- Sits between the hub of a floating instrument and its round column, so that the column can be slid by hand and then clamped.
- Datum: the hub's underside. The hub's bore is Ø60 and 50 mm high, its top rim Ø73. A 2 mm slit runs down one side, and two M4 screws draw it closed.
- The column is anodised aluminium, Ø54.9. It slides ±20 mm when the screws are slack. In mid-travel its Ø54.9 ends 7 mm above the datum.
- An M4 guide screw passes radially from the hub into the column, 40 mm above the datum and 120° from the slit.
- A connector on the column comes down to 66 mm above the datum.
- Load: 100 N pressed down on the column, which must not push the liner out.
- Wet, outdoors, 0 to 50 °C. 40 a year.

The liner has to slide on anodised aluminium, wet and without grease, and still pass on the clamp's grip. Acetal does both and doesn't corrode. It is turned from tube.

Hub and column fix the wall at 2.5 mm. A closed ring would resist the clamp, so a 2 mm slit runs the full length, in line with the hub's.

A Ø68 flange rests on the hub's rim, so the 100 N can't push the liner down through the bore. The flange is 11 mm high. That lengthens the guide to 61 mm, which steadies the column, and stays 5 mm below the connector at its lowest. With the column right up, its lower end is 27 mm above the datum and only 34 mm of the guide holds it; without the flange it would be 23 mm.

A Ø4.5 hole lets the guide screw through. The bore's top and the outside's lower edge have 0.5 mm chamfers, so that column and liner start easily.

The part in build123d (millimetres):

```python
"""Hub liner."""

import math
from build123d import *

LEAD_IN = 0.5
CLEAR = {2.5: 2.9, 3: 3.4, 4: 4.5}
POINT = math.tan(math.radians(31))  # height of a drill's point for each millimetre of radius
HUB_H = 50
HUB_BORE = 60
HUB_EDGE = 1.5
SPLIT_ANGLE = 150
TOW_ANGLE = 270
SLIT = 2
LINER_FLANGE_D, LINER_FLANGE_H = 68, 11
GUIDE_Z = 40
JUNCTION_D = 55
sin, cos, tan = (lambda a, f=f: f(math.radians(a)) for f in (math.sin, math.cos, math.tan))
BASE = (Align.CENTER, Align.CENTER, Align.MIN)


def polar(r, angle, z=0):
    return Vector(r * cos(angle), r * sin(angle), z)


def stack(*steps, mode=Mode.ADD):
    """Cylinders on the z axis: (diameter, from, to)."""
    for d, z0, z1 in steps:
        with Locations((0, 0, z0)):
            Cylinder(d / 2, z1 - z0, align=BASE, mode=mode)


def bore(*steps):
    stack(*steps, mode=Mode.SUBTRACT)


def rims(piece, *circles):
    """The edges round the z axis at (diameter, height)."""
    return [e for e in piece.edges().filter_by(GeomType.CIRCLE) for d, z in circles
            if abs(e.radius - d / 2) < 1e-4 and (e.arc_center - Vector(0, 0, z)).length < 1e-4]


def drill(at, along, d, depth, point=False, sink=0):
    """A hole from its mouth, with a flat floor or the drill's point, and a 90 degree countersink."""
    with Locations(Plane(at, z_dir=along)):
        with Locations((0, 0, -1)):
            Cylinder(d / 2, depth + 1, align=BASE, mode=Mode.SUBTRACT)
        if point:
            with Locations((0, 0, depth)):
                Cone(d / 2, 0, d / 2 * POINT, align=BASE, mode=Mode.SUBTRACT)
        if sink:
            Cone(sink / 2, d / 2, (sink - d) / 2, align=BASE, mode=Mode.SUBTRACT)


top = HUB_H + LINER_FLANGE_H
with BuildPart() as liner:
    stack((HUB_BORE, 0, HUB_H), (LINER_FLANGE_D, HUB_H, top))
    bore((JUNCTION_D, 0, top))
    chamfer(rims(liner, (LINER_FLANGE_D, top)), HUB_EDGE)
    chamfer(rims(liner, (HUB_BORE, 0), (JUNCTION_D, top)), LEAD_IN)
    Box(LINER_FLANGE_D, SLIT, top, align=(Align.MIN, Align.CENTER, Align.MIN), mode=Mode.SUBTRACT)
    drill(polar(HUB_BORE / 2, TOW_ANGLE - SPLIT_ANGLE, GUIDE_Z), polar(-1, TOW_ANGLE - SPLIT_ANGLE), CLEAR[4], 5)

result = liner.part
```
